- Pivot of an underwater arm's shoulder; it also carries the arm's angle to a sensor.
- Measured from the arm's middle plane: the arm's hub and side plates have 40 mm bores out to 67 mm each side.
- Outside them, fixed plates from 68 to 80 mm hold composite bushes, 40 mm bore and 11 mm long.
- Screwed-on covers close both ends at 80 mm.
- An M10 set screw in the hub presses on the pin, which turns with the arm.
- The sensor's rotor has an 18 mm spigot, bonded into one end of the pin.
- Load: 35 kN across the pin, shared by both sides; 120° of slow swing.
- It goes in last, from the side. Sea water gets in.
- Two a year.

Each side passes 17.5 kN from the arm's plate to the bush beside it. The bush sees 17,500 / (40 × 11) = 40 MPa, which a composite bush takes at slow swing.

The pin is 39.95 mm in diameter, a running fit that still slides through the hub at assembly. It is 159.6 mm long, so the covers hold it endways with 0.2 mm free at each end. No head or circlip is needed.

An 18 mm bore takes the sensor's spigot and runs right through. What is left is ample: with the load centres about 12 mm apart, bending gives some 34 MPa. Plain stainless steel 316 therefore does, and it stands sea water without a coating that the bushes would wear off.

It is turned in two chuckings. A 1 mm chamfer on both outer edges leads it through the bushes without cutting their lining.

The part in CadQuery (millimetres):

```python
"""Shoulder pin."""

import cadquery as cq

PLAY = 0.05  # off the shaft of a running fit
PLATE = 12
SHAFT_BORE = 18
TURRET_HALF = 68

half = TURRET_HALF + PLATE - 0.2
pin = (
    cq.Workplane("XY", origin=(0, 0, -half))
    .circle((40 - PLAY) / 2)
    .extrude(2 * half)
    .faces("|Z")
    .edges()
    .chamfer(1)
    .faces(">Z")
    .workplane()
    .hole(SHAFT_BORE)
)

result = pin
```
